On each side of a service robot a rocking beam, 38.1 mm wide, must carry a castor that stands beyond its end and further out. Measured from the beam's pivot and middle line, the beam ends at 73 mm and has tapped M6 holes in its top at 25 and 63 mm, 10 mm to each side; the castor's swivel axis is at 135 mm and 23 mm outboard, and its plate, 50 x 72 mm with 6.6 mm holes at 38 x 60 mm and 2.5 mm thick, comes up level with the beam's top. The wheel trails by 22 mm and pushes up with 300 N over a sill; a fixed shelf lies 19 mm above the beam's top, which is 15.9 mm above the pivot, and the beam rocks by 4°. Yearly need: 120, half of them left-handed.

Height is what limits this piece. At full rock its far top corner, 160 mm from the pivot, rises by 11 mm. With 6.35 mm plate it stays 1.5 mm below the shelf; 8 mm plate would touch.

So the plate must be thin, and I take mild steel S235. The wheel can push 94 mm beyond the nearer row of beam screws: 300 × 94 = 28,200 N mm. There the plate is 49 mm wide, less two 6.6 mm holes, which gives 242 mm³ and 117 MPa, half the yield strength.

The castor's holes are tapped M6 right through. Its screws enter from below, and nothing of theirs stands up toward the shelf. The plate has no top or bottom, so turned over it serves the other side.

The outline widens from the beam to the castor's plate, with 20 mm radii where the edge turns. Laser cutting, tapping in a jig and zinc plating finish it.

The part in CadQuery (millimetres):

```python
"""Castor pad. The right one; it reaches from the bogie's beam out to the castor.

The beam's pivot is at x = 105 and its middle line at y = 152.95; outboard is +y, and the beam's top is z = 0.
"""

import cadquery as cq

SIDES = (-1, 1)
CLEAR = {2: 2.4, 2.5: 2.9, 3: 3.4, 4: 4.5, 5: 5.5, 6: 6.6, 8: 9}  # clearance holes

GEAR_Y = 172
CASTOR_X = 240
CASTOR_Y = 176
CASTOR_PLATE = (50, 72)
CASTOR_HOLES = [(x * 19, y * 30) for x in SIDES for y in SIDES]
BOGIE_X = 105
BOGIE_W = 38.1
BRACKET_T = 6.35
BOGIE_Y = GEAR_Y - BOGIE_W / 2
BOGIE_TOP_HOLES = [(x, side * 10) for x in (25, 63) for side in SIDES]

start, inner = BOGIE_X + BOGIE_TOP_HOLES[0][0] - 10, GEAR_Y - BOGIE_W
end, outer = CASTOR_X + CASTOR_PLATE[0] / 2, CASTOR_Y + CASTOR_PLATE[1] / 2
pad = (
    cq.Workplane("XY")
    .polyline([(start, inner), (end, inner), (end, outer), (end - CASTOR_PLATE[0], outer), (start + 30, GEAR_Y), (start, GEAR_Y)])
    .close()
    .extrude(BRACKET_T)
    .edges("|Z and (not (<X or >X))")
    .fillet(20)
    .edges("|Z and (<X or >X)")
    .fillet(4)
    .faces(">Z")
    .workplane(origin=(BOGIE_X, BOGIE_Y, 0))
    .pushPoints(BOGIE_TOP_HOLES)
    .hole(CLEAR[6])
    .faces(">Z")
    .workplane(origin=(CASTOR_X, CASTOR_Y, 0))
    .pushPoints(CASTOR_HOLES)
    .hole(6)
)

result = pad
```
